A ball screw's fixed bearings need a seat on the end of the guide rail, in line with the travel. Positions are from the screw's axis and the rail's end face.

- Rail end: 50 mm wide, with four M4 threads at ±21.5 mm, 8.2 and 18 mm below the axis, and two 3 mm dowels at ±15 mm, 19.5 mm below, standing out 4 mm.
- Bearing pair: 22 mm outside, 14 mm wide, starting 3 mm from the rail; a matched set may be 0.5 mm narrow.
- A flat retainer clamps the pair, with four M3 screws at ±11.5 by ±10 mm.
- The 12 mm screw passes through.
- Two push-in bumpers with 4 mm stems face the slider at ±17 mm, 6.5 mm above.
- Thrust 1,074 N either way; belt pull 140 N.
- It slides into a tunnel 53 mm wide, 50.3 mm at the foot, with its floor 22 mm below the axis and ribs 16.7 mm above.
- 300 a year.

Thrust goes both ways, so the bearings need a shoulder on one side and the retainer on the other. The 22 mm bore stops 3 mm short of the rail face and leaves a shoulder round a 16 mm passage for the screw. In shear it sees 1,074 / (π × 22 × 3) = 5 MPa.

The block is 16.3 mm thick and the bore 13.3 mm deep. The 14 mm pair therefore stands 0.7 mm proud, and a set that is 0.5 mm narrow is still clamped.

It is milled from 6061. The holes for dowels, rail screws and bumpers go right through, so they can be cut in one setting with the bearing seat. That ties the seat to the dowels, and so to the rail.

The retainer's M3 threads are 7 mm deep, with 2.7 mm of wall to the bore. The outline is 50 mm wide, stays 0.2 mm above the tunnel's floor, and has its upper corners cut back 5 mm.

CAD program (OpenSCAD, mm):

```openscad
// Drive housing. X runs outward from the rail's end face, and Z up from the module's base face, 37 below the screw's axis.

$fn = 96;

PITCH = [[2, 0.4], [2.5, 0.45], [3, 0.5], [4, 0.7], [5, 0.8], [6, 1.0]];
CLEAR = [[2, 2.2], [2.5, 2.9], [3, 3.4], [4, 4.5], [5, 5.5]];
RUN_OUT = 3;  // pitches of core hole under a blind thread
LEAD_IN = 0.4;
EDGE_BREAK = 0.3;
FIT = 0.02;  // the dowels' holes are reamed half this much over, for a slip fit
FLOOR_H = 15;
RAIL_L = 216;
RAIL_W = 50;
RAIL_FLOOR = 20;
RAIL_END_SCREWS = [for (y = [-21.5, 21.5], z = [19, 28.8]) [y, z]];
HOUSING_PINS = [for (y = [-15, 15]) [y, (FLOOR_H + RAIL_FLOOR) / 2]];
HOUSING_PIN_D = 3;
BLOCK_TOP = 41;
SCREW_Z = 37;
THRUST_BEARING = [8, 12.5, 22, 7];  // 708A: bore, inner ring, outside, width
SHOULDER_X = RAIL_L / 2 + 3;
HOUSING_PASSAGE = 16;
BEARING_NIP = 0.7;  // the thrust pair stands proud of its housing, so that the retainer clamps even the narrowest matched set of ISO 492
RETAINER_X = SHOULDER_X + 2 * THRUST_BEARING[3];
DRIVE_HOUSING_T = RETAINER_X - BEARING_NIP - RAIL_L / 2;
DRIVE_SEAT_X = SHOULDER_X - RAIL_L / 2;
RETAINER_SCREWS = [for (y = [-11.5, 11.5], z = [-10, 10]) [y, SCREW_Z + z]];
RETAINER_THREAD = 7;
BUMPERS = [for (y = [-17, 17]) [y, BLOCK_TOP + 2.5]];
BUMPER_STEM = 4;
eps = 0.01;

// Stands a part drawn in (Y, Z) square to the travel, its height along X.
module across() {
    rotate([90, 0, 90]) children();
}

// Holes go down from z = 0.
module holes(places, diameter, depth) {
    for (p = places)
        translate([p[0], p[1], -depth])
            cylinder(d = diameter, h = depth + eps);
}

module blind_threads(places, size, depth) {
    pitch = lookup(size, PITCH);
    holes(places, size, depth);
    holes(places, size - pitch, depth + RUN_OUT * pitch);
}

module mouths(places, diameter, width = LEAD_IN) {
    for (p = places)
        translate([p[0], p[1], -width])
            cylinder(r1 = diameter / 2, r2 = diameter / 2 + width + eps, h = width + eps);
}

module housing_outline() {
    foot_r = 1;
    top_r = 2;
    setback = top_r * tan(22.5);  // from a 45 degree corner to its arc's end
    hull()
        for (side = [-1, 1]) {
            translate([side * (RAIL_W / 2 - foot_r), FLOOR_H + 0.2 + foot_r])
                circle(foot_r);
            translate([side * (RAIL_W / 2 - top_r), SCREW_Z + 10 - setback])
                circle(top_r);
            translate([side * (RAIL_W / 2 - 5 - setback), SCREW_Z + 15 - top_r])
                circle(top_r);
        }
}

module housing(thickness, bore, seat_x) {
    centre = [[0, SCREW_Z]];
    through = thickness + eps;
    difference() {
        linear_extrude(thickness) housing_outline();
        translate([0, 0, thickness]) {
            holes(centre, HOUSING_PASSAGE, through);
            holes(centre, bore, thickness - seat_x);
            mouths(centre, bore);
            holes(RAIL_END_SCREWS, lookup(4, CLEAR), through);
            holes(BUMPERS, BUMPER_STEM, through);
        }
        // the pins enter from the rail's side
        mirror([0, 0, 1]) {
            holes(HOUSING_PINS, HOUSING_PIN_D + FIT / 2, through);
            mouths(HOUSING_PINS, HOUSING_PIN_D + FIT / 2, EDGE_BREAK);
        }
    }
}

across()
    difference() {
        housing(DRIVE_HOUSING_T, THRUST_BEARING[2], DRIVE_SEAT_X);
        translate([0, 0, DRIVE_HOUSING_T])
            blind_threads(RETAINER_SCREWS, 3, RETAINER_THREAD);
    }
```
